- Outer ring of a motor rotor: holds 28 magnets and closes their magnetic circuit.
- Datum: the face that rests on the rotor disc's flange, which is 46 mm across.
- Disc rim: 43.65 mm outside, from 0 to 3.8 mm, divided into teeth above 2.5 mm. The ring is fixed on it.
- Magnets: outer faces on a 43.56 mm circle, from 2.5 to 12.5 mm, bonded in. Each spans 10.5° and gives about 1.05 T.
- The housing leaves a chamber 48.4 mm across, with its end wall at 12.9 mm.
- Runs at up to 3,200 rpm with 0.5 N m, in dry air. Yearly need: 3,000.

The magnets set the bore and the flux sets the wall. A pole about 3.9 mm wide at 1.05 T sends half its flux each way round the ring: 1.05 × 3.9 / 2 / 1.2 = 1.7 T in a 1.2 mm wall. That is near the limit for structural steel, so I go no thinner. The outside is then 46 mm, level with the disc, and runs 1.2 mm clear of the chamber.

S355 tube is close to the shape, and bore and outside are turned in one chucking so that the ring runs true. It is zinc plated with the bore masked, which leaves bare steel for the fit and the bond.

- The bore is 43.6 mm: a 0.05 mm press on the rim, with retaining compound, and a slip fit over the magnets.
- Length is 12.5 mm, level with the magnets' ends.
- A 0.3 mm chamfer starts the ring on the rim.

The model, in build123d:

```python
"""Rotor ring."""

from build123d import *

LEAD_IN = 0.3
EDGE = 0.2
STATOR_D = 40
STATOR_Z = 22.3
END_TURN = 1.5
END_TURN_GAP = 1.1                      # to the rotor disc; varnish, sheet and end turns may use 0.8 of it
AIR_GAP = 0.3
MAGNET_T = 1.5
MAGNET_L = 10
MAGNET_Z = 22.2
MAGNET_R = STATOR_D / 2 + AIR_GAP
BELL_ID = 2 * (MAGNET_R + MAGNET_T)
BELL_OD = 46
DISC_T = 1
DISC_Z = STATOR_Z - END_TURN - END_TURN_GAP - DISC_T
BELL_L = MAGNET_Z + MAGNET_L - DISC_Z - DISC_T


def section(*corners):
    """Half the section of a round piece, from corners (diameter, z) or (diameter, z, chamfer)."""
    points = [Vector(c[0] / 2, c[1]) for c in corners]
    outline = []
    for k, corner in enumerate(corners):
        if len(corner) == 2:
            outline.append(points[k])
        else:
            outline += [points[k] + (points[n % len(points)] - points[k]).normalized() * corner[2] for n in (k - 1, k + 1)]
    with BuildSketch(Plane.XZ) as half:
        with BuildLine():
            Polyline(*outline, close=True)
        make_face()
    return half.sketch


with BuildPart() as ring:
    revolve(section((BELL_ID, 0, LEAD_IN), (BELL_OD, 0, EDGE), (BELL_OD, BELL_L), (BELL_ID, BELL_L)), Axis.Z)

result = ring.part
```
